- Job: steadies the barrel of a fixed syringe in the base of a water-driven toy arm, and holds two hoses that pass along the outside of the base.
- Datum: top face of the floor, directly under the syringe's axis.
- Syringe barrel: 17.5 mm across, axis 15 mm up, square to this piece. Its thrust is taken elsewhere.
- Floor and deck: both 3 mm thick, with the deck's underside 30 mm up. Each has an opening for a 12 x 3 mm tab on the centreline.
- Side walls: inner faces 27 mm to each side, 3 mm thick, each open 3 mm wide from the floor to 29 mm up. Tabs of the floor reach into both walls and hold them down.
- Hoses: 6 mm across, one outside each wall, parallel to the barrel. A child fits them by hand.
- Room: 60 mm to each side of the axis.
- The deck must not lift off.
- Indoors, with some spilt water. 30,000 a year.

The piece has to hold three round things that run the same way, so one flat plate across them does it. I laser-cut it from 3 mm MDF, which fills the wall openings.

The barrel's hole is 17.8 mm, 0.3 mm over the barrel, so the plate threads on before both are lowered into the floor. The plate runs out through the walls as wings, 104 mm over both ends and 29 mm high. Each wing has a 7.5 mm keyhole, 43.5 mm from the axis and 19 mm up. Its 5 mm throat squeezes the 6 mm hose by 1 mm on the way in and then keeps it, and a flared mouth leads it there.

The lower tab is a plain 12 mm one that passes right through the floor. The upper tab stands 6.5 mm up and has a neck 11 mm wide just above the deck. A silicone band stretched into that neck stops the deck from lifting off the plate, and the top edges of the wall openings hold the plate down by its wings.

CAD program (FreeCAD, mm):

```python
"""Bulkhead. Steadies the syringe's barrel; its wings reach through the walls and hold two hoses.

Drawn flat, with y up: the floor's top face is at y = 17, and the syringe's axis at x = 0.
"""

import math

import FreeCAD as App
import Part
from FreeCAD import Vector

T = 3  # printed MDF
PLAY = 0.3  # between boards that move
PROUD = T + 1.5  # a tab that stands out of its slot
BAND = 1.8
BAND_NECK = 0.5
BAND_TAB, BAND_HEAD = 12, 3.5
BARREL_D = 17.5
COLLAR = BARREL_D + PLAY  # a barrel slips through a board
HOSE_HOLE = 7.5
CLIP_THROAT = 5
FLOOR_Z = 14
DECK_Z = 47
FLOOR_TOP = FLOOR_Z + T
NEAR_Y = -49.5
WAIST_Y = 4.5
WING_SPAN = 52
WING_TOP = 46
WING_CLIP = (43.5, 36)
RAM_Z = (FLOOR_TOP + DECK_Z) / 2
WAIST_HALF = (WAIST_Y - NEAR_Y) / 2


def outline(corners):
    """A board with a closed outline; a corner's third number is its radius."""
    points = [Vector(x, y, 0) for x, y, *_ in corners]
    bends = []
    for i, (x, y, *radius) in enumerate(corners):
        point = points[i]
        if not radius:
            bends.append([point])
            continue
        r = radius[0]
        before = (points[i - 1] - point).normalize()
        after = (points[(i + 1) % len(points)] - point).normalize()
        half_angle = before.getAngle(after) / 2
        setback = r / math.tan(half_angle)
        middle = point + (before + after).normalize() * (r / math.sin(half_angle) - r)
        bends.append([point + before * setback, middle, point + after * setback])
    edges = []
    for i, bend in enumerate(bends):
        edges.append(Part.LineSegment(bends[i - 1][-1], bend[0]).toShape())
        if len(bend) == 3:
            edges.append(Part.Arc(*bend).toShape())
    return Part.Face(Part.Wire(edges)).extrude(Vector(0, 0, T))


def both_halves(corners):
    """The corners of one half, and their images across the y axis."""
    return corners + [(-x, *rest) for x, *rest in reversed(corners) if x]


def tab(x, y, length, reach=PROUD):
    """A tab on an edge; its round corners lead it in."""
    radius = min(1.5, reach / 4)
    shape = outline(both_halves([(length / 2, -reach, radius), (length / 2, reach, radius)]))
    return shape.translated(Vector(x, y, 0))


def hole(x, y, diameter):
    return Part.makeCylinder(diameter / 2, T, Vector(x, y, 0))


def band_holes(x, y, length=BAND_TAB, board=T):
    """A neck for a band in a tab toward +y, just beyond the board that it passes through."""
    return [hole(x + side * (length / 2 - BAND_NECK + BAND / 2), y + board + BAND / 2, BAND) for side in (-1, 1)]


def hose_clip(x, y, top):
    """A keyhole with a flared mouth, into which a hose is pushed."""
    mouth = outline(both_halves([(CLIP_THROAT / 2, y), (CLIP_THROAT / 2, top - 3, 3), (CLIP_THROAT / 2 + 3, top + 1)]))
    return [hole(x, y, HOSE_HOLE), mouth.translated(Vector(x, 0, 0))]


bulkhead = outline(both_halves([(WING_SPAN, FLOOR_TOP), (WING_SPAN, WING_TOP, 2), (WAIST_HALF, WING_TOP), (WAIST_HALF, DECK_Z)]))
bulkhead = bulkhead.fuse([tab(0, DECK_Z, BAND_TAB, T + BAND_HEAD), tab(0, FLOOR_TOP, BAND_TAB)])

cuts = band_holes(0, DECK_Z)
cuts.append(hole(0, RAM_Z, COLLAR))
for side in (-1, 1):
    cuts += hose_clip(side * WING_CLIP[0], WING_CLIP[1], WING_TOP)
bulkhead = bulkhead.cut(cuts).removeSplitter()

result = bulkhead
Part.show(result)
```
